Eighteen air regulators, each with its gauge below it, go across the front of a machine's top box, along with a name plate 900 mm wide and 75 mm high in the middle, thin at its ends. Design what carries them and closes the box in front and below. Regulators have a 33 mm neck and a 40 mm square body, gauges a 41 mm neck and a 48 mm rim. The box is 275 mm high and closed by a welded roof and ends and a screwed back, 330 mm behind the front. It stands on a pedestal that starts 205 mm behind the front, with M6 threads 472 mm to either side of the middle, 260 and 316 mm back. Cables rise through 30 mm holes 260 mm back, 40 mm left and 250 mm right of the middle. An air distributor needs two M6 fixings, 185 mm back and 185 mm to either side. The instruments weigh about 5 kg. One per machine, 120 a year.

Front and floor are one sheet, so the overhung instruments hang on a fold and not on a weld. It is 1.5 mm DC01, 987 mm wide, laser-cut and folded into a 272 mm front, a 330 mm floor and a 25 mm lip that takes the back panel.

The gauges' 48 mm rims set the pitch: 54 mm leaves 6 mm between them, and 18 still fit the width. Both rows follow an arc of 1420 mm radius that rises 76 mm from the ends to the middle, with the name plate under it. Each gauge is 98 mm below its regulator.

The holes are 33.5 and 41.5 mm, and at least 12.5 mm of sheet remains between gauges. The pedestal screws pass 8.5 mm holes, loose enough for welded parts. Clinch nuts for distributor, name plate and back panel give proper threads in thin sheet.

The part in OpenSCAD (millimetres):

```openscad
// Header face.

$fn = 96;
eps = 0.1;

COLOURS = 18;
THIN = 1.5;
LOOSE_6 = 8.5;  // hole over welded and folded pieces
// holes for self-clinching nuts
CLINCH_3 = 4.2;
CLINCH_4 = 5.4;
CLINCH_6 = 8.7;

function row(count, pitch) = [for (k = [0 : count - 1]) (k - (count - 1) / 2) * pitch];
function both(v) = [-v, v];
function grid(xs, ys) = [for (x = xs, y = ys) [x, y]];
function shifted(points, dx = 0, dy = 0) = [for (p = points) p + [dx, dy]];

COLUMN_Y = 780;
PORT_D = 25;
HEADER_W = 987;
HEADER_Y = 520;
HEADER_H = 275;
HEADER_D = 330;
HEADER_LIP = 25;
HEADER_SCREWS = grid(both(472), [780, 836]);
HEADER_PORT_XS = [-40, 250];
BACK_SCREWS = grid(row(3, 450), [15]);
NAME_SCREWS = grid(both(390), [13]);
KNOB_PITCH = 54;
KNOB_Z = 226;
KNOB_ARC = 1420;
GAUGE_DROP = 98;
KNOBS = [for (x = row(COLOURS, KNOB_PITCH)) [x, KNOB_Z - KNOB_ARC + sqrt(pow(KNOB_ARC, 2) - pow(x, 2))]];
GAUGES = shifted(KNOBS, dy = -GAUGE_DROP);
KNOB_THREAD = 33;
GAUGE_THREAD = 41;
DISTRIBUTOR_Y = 705;
DISTRIBUTOR_SCREW_X = 185;

module holes(d, low, high, at) {
    for (p = at)
        translate([p[0], p[1], low - eps])
            cylinder(d = d, h = high - low + 2 * eps);
}

// Area between the front and the back, with rounded bottom corners.
module trough(inset, r, top) {
    hull() {
        for (x = [inset + r, HEADER_D - inset - r])
            translate([x, inset + r]) circle(r);
        translate([inset, top - 1]) square([HEADER_D - 2 * inset, 1]);
    }
}

// Folded sheet, with an inside radius of one thickness at each bend.
module section() {
    difference() {
        trough(0, 2 * THIN, HEADER_H - 2 * THIN);
        trough(THIN, THIN, HEADER_H);
        translate([HEADER_D / 2, HEADER_LIP]) square([HEADER_D, HEADER_H]);
    }
}

difference() {
    rotate([90, 0, 90])
        linear_extrude(HEADER_W, center = true) section();

    rotate([90, 0, 0]) {
        holes(KNOB_THREAD + 0.5, -THIN, 0, KNOBS);
        holes(GAUGE_THREAD + 0.5, -THIN, 0, GAUGES);
        holes(CLINCH_3, -THIN, 0, NAME_SCREWS);
    }
    holes(LOOSE_6, 0, THIN, shifted(HEADER_SCREWS, dy = -HEADER_Y));
    holes(PORT_D + 5, 0, THIN, grid(HEADER_PORT_XS, [COLUMN_Y - HEADER_Y]));
    holes(CLINCH_6, 0, THIN, grid(both(DISTRIBUTOR_SCREW_X), [DISTRIBUTOR_Y - HEADER_Y]));
    rotate([90, 0, 0])
        holes(CLINCH_4, -HEADER_D, THIN - HEADER_D, BACK_SCREWS);
}
```
